Each small wheel of a wooden toy locomotive turns on its own fixed pin, and this is that pin. Measure outward from the side of the beech chassis.

- The chassis has a flat-bottomed hole for it, 8 mm across and 20 mm deep, countersunk to 10 mm at the mouth.
- Next comes a nylon washer, 1 mm thick with an 8.4 mm bore.
- The wheel's hub is 10 mm long, with an 8.5 mm bore and a flat outer face 14 mm across. It needs 0.5 to 1.0 mm of end play, without adjustment at assembly.
- The pin may stand out 17 mm.
- A child may pull the wheel outward with 90 N. Up to 200 N can press up on the tread, 8.3 mm out.
- Made 30,000 times a year, it must never come out: it is small enough to swallow.

No adjustment at assembly means that the pin must find its own depth. I let it stop on the floor of the hole: 20 + 1 + 10 mm, plus 0.8 mm of play, gives a shank of 31.8 mm.

It is turned from beech rod with the grain along the axis, head and shank in one. The shank is 7.9 mm, free in the wheel and a glue fit in the chassis. Flutes 0.25 mm deep are pressed into the inner 20 mm to hold glue and let air out, and a 1 mm lead-in starts it in the hole. About 18 mm of full contact holds π × 7.9 × 18 × 2 MPa = 890 N.

Bending is worst just inside the countersink, where the flutes leave a 7.4 mm core: 200 × 9.3 / 39.8 mm³ = 47 MPa, about half of what beech bears.

The head is 12 mm across, within the hub's flat face, and 5 mm thick. A 90 N pull shears it at only 0.7 MPa. Its outer edge is rounded by 1 mm.

CAD program (CadQuery, mm):

```python
"""Small peg. z points outward from the underside of the head, which lies 11.8 mm out from the chassis side."""

import math
import cadquery as cq

EDGE = 1  # radius of rounded edges; the others are broken in the sanding drum
GLUE = 0.1  # play of a glued tenon or peg
KNURL_DEPTH, KNURL_R, KNURL_PITCH = 0.25, 0.8, 2  # flutes pressed into every tenon and peg, which hold glue and let air out
LEAD_IN = 1  # chamfer of a tenon or peg
SMALL_HEAD = 12
WHEEL_T = 13
DISH_DEPTH = 3
HEAD_T = 5
PEG_D = 8
END_PLAY = 0.8
PEG_DEPTH = 20  # a peg stops on the flat floor of its hole, which sets the wheel's end play
WASHER_T = 1
PEG_PROUD = WASHER_T + END_PLAY + WHEEL_T - DISH_DEPTH


def glue_flutes(workplane, d):
    """The flutes round a tenon, seen from its end."""
    count = 4 * round(math.pi * d / KNURL_PITCH / 4)
    return workplane.polarArray(
        d / 2 - KNURL_DEPTH + KNURL_R, 180 / count, 360, count
    ).circle(KNURL_R)


head = SMALL_HEAD

peg = (
    cq.Workplane("XY")
    .circle(head / 2)
    .extrude(HEAD_T)
    .edges(">Z")
    .fillet(EDGE)
    .faces("<Z")
    .workplane()
    .circle((PEG_D - GLUE) / 2)
    .extrude(PEG_PROUD + PEG_DEPTH)
    .edges("<Z")
    .chamfer(LEAD_IN)
)
flutes = glue_flutes(
    cq.Workplane("XY", origin=(0, 0, -PEG_PROUD)), PEG_D - GLUE
).extrude(-PEG_DEPTH)

result = peg.cut(flutes)
```
